This is the bottom plate of a racing quadcopter, 300 a year. The datum is the craft's centre, x to the pilot's left and y aft. Four arms, 22 mm wide and 4 mm thick, lie on it at 45°, held by M3 bolts at (±29.75, ±16.26), (±21.26, ±24.75) and (±15.25, ±15.25); M3 posts stand at (±16, ±36). A 35 mm wide battery hangs beneath in a 20 × 1.2 mm strap, which must pass between the arm roots at y = 0. On top lie a pilot camera's 26 × 9.5 mm pad at y = -29.5, a 22 × 14 mm receiver at y = 30, a 9 mm buzzer at (-11.5, 44) and a 16 mm wide plug from y = 54 to 70, with tie grooves 0.8 mm deep at y = 58. Each motor lifts 9.5 N at (±76.8, ±71.8); the plate takes half the bending, the clamp above the arms the rest. It meets wet grass and crashes.

Everything mounts on flat faces, so a routed plate is enough. Glass-epoxy, 1.6 mm thick, insulates the electronics and stands damp.

Lobes 25 mm wide reach under each arm past its outer bolts. A nose carries the front posts and the camera's pad, and a tail 26 mm wide ends flush with the plug at y = 70. The outline is 72 by 111.5 mm.

Two slots at x = ±9.5 take the strap. They are also the weakest section. Half the moment of one side's motors there is 9.5 × 67.3 = 640 N mm. Counting only the middle 38 mm, less 22.4 mm of slot, the stress is 640 / (15.6 × 1.6² / 6) = 96 MPa, against more than 300 for the laminate.

Two short slots at x = ±8.4 lead a cable tie into the plug's grooves, so pulling the battery free does not load the solder joints. A further cross slot lies in the nose.

CAD program (CadQuery, mm):

```python
"""Lower deck, drawn with its underside at z = 0; the Z_ values are heights in the craft, above the floor."""

import math
import cadquery as cq

CORNERS = [(-1, 1), (-1, -1), (1, 1), (1, -1)]  # motors 1 to 4: the pilot's rear right, front right, rear left, front left
M3_CLEAR = 3.2
ARM_ANGLE = 45
ARM_SHIFT = 5  # the left and the right pair each stand this far off the middle
ARM_T = 4
BOLT_U, BOLT_V = 29, 6
STACK = 30.5  # standard 30.5 mm board pattern
PLATE_T = 1.6
LOBE_END = 33.5  # u where clamp plate and lower deck end on each arm
LOWER_LOBE_W = 25
POST_X, POST_Y = 16, 36
DECK_HALF = 18.5
DECK_WIDE = POST_X + 4.5  # half width of the deck beside the posts
NOSE_Y = -41.5
NOSE_SLOT = (17, 2.4, -37)  # length, width, y
LOWER_TAIL = (13, 70)  # half width and end of the tail that carries the battery plug
SLOT_W = 2.4
TIE_SLOT_L = 5
BATTERY_H = 32
BATTERY_PAD = (38, 64, 4)  # the screw heads sink into it
STRAP_W, STRAP_T = 20, 1.2
STRAP_X = 9.5  # middles of the two slots, which lie beside the motors' centre
Z_LOWER = STRAP_T + BATTERY_H + BATTERY_PAD[2]  # underside of the lower deck
Z_FLOOR = Z_LOWER + PLATE_T  # its upper side
Z_ARM = Z_FLOOR + ARM_T  # upper side of the arms
BUZZER_AT = (-11.5, 44)
PLUG_W = 16
PLUG_Y = 54
GRIP_Z = 4
GRIP_DEPTH = 0.8
PLUG_TIE_Y = PLUG_Y + GRIP_Z


def polar(r, angle):
    return cq.Vector(r * math.cos(math.radians(angle)), r * math.sin(math.radians(angle)), 0)


def on_arm(corner, u, v=0, z=0):
    """A point of the arm in that corner; z is measured from the arm's upper side."""
    p = polar(u, ARM_ANGLE) + polar(v, ARM_ANGLE + 90)
    return cq.Vector(corner[0] * (ARM_SHIFT + p.x), corner[1] * p.y, Z_ARM + z)


def both_sides(points):
    """The +x half of an outline, followed by its mirror image."""
    return [*points, *[(-x, y) for x, y in reversed(points) if x]]


def plan(points):
    return [(p.x, p.y) for p in points]


OUTER_BOLTS = plan(on_arm(c, BOLT_U, -BOLT_V) for c in CORNERS)
INNER_BOLTS = plan(on_arm(c, BOLT_U, BOLT_V) for c in CORNERS)
STACK_HOLES = [(a * STACK / 2, b * STACK / 2) for a, b in CORNERS]
POSTS = [(a * POST_X, b * POST_Y) for a, b in CORNERS]


def rounded_plate(corners, thickness):
    """A plate from corners (x, y, radius) of the +x half, mirrored about x = 0."""
    points = both_sides([c[:2] for c in corners])
    plate = cq.Workplane("XY").polyline(points).close().extrude(thickness)
    for x, y, r in corners:
        plate = (
            plate.edges("|Z")
            .filter(lambda e: abs(abs(e.Center().x) - x) + abs(e.Center().y - y) < 1e-4)
            .fillet(r)
        )
    return plate


def lobe_corners(width, side):
    """The two corners of a plate's lobe on the +x arm at that end (-1 front, 1 rear), from front to rear."""
    return [(*plan([on_arm((1, side), LOBE_END, k * side * width / 2)])[0], 3.5) for k in (-1, 1)]


def waist(width):
    return ARM_SHIFT + width / 2 / math.sin(math.radians(ARM_ANGLE))


front, rear = lobe_corners(LOWER_LOBE_W, -1), lobe_corners(LOWER_LOBE_W, 1)
side = DECK_WIDE
corners = [(8, NOSE_Y, 40), (DECK_HALF, NOSE_Y + 2, 4), (side, -POST_Y + 1, 4), (side, front[0][1] + side - front[0][0], 2), front[1],
           (waist(LOWER_LOBE_W), 0, 7),
           rear[0], (side, rear[1][1] - side + rear[1][0], 2), (side, BUZZER_AT[1], 6), (LOWER_TAIL[0], PLUG_Y, 8), (*LOWER_TAIL, 4)]

openings = (
    cq.Workplane("XY")
    .pushPoints([*OUTER_BOLTS, *INNER_BOLTS, *STACK_HOLES, *POSTS])
    .circle(M3_CLEAR / 2)
    .pushPoints([(0, NOSE_SLOT[2])])
    .slot2D(*NOSE_SLOT[:2])
    .pushPoints([(-STRAP_X, 0), (STRAP_X, 0)])
    .slot2D(STRAP_W + SLOT_W, SLOT_W, 90)
    .pushPoints([(s * ((PLUG_W + SLOT_W) / 2 - GRIP_DEPTH), PLUG_TIE_Y) for s in (-1, 1)])
    .slot2D(TIE_SLOT_L, SLOT_W, 90)
    .extrude(PLATE_T)
)

result = rounded_plate(corners, PLATE_T).cut(openings)
```
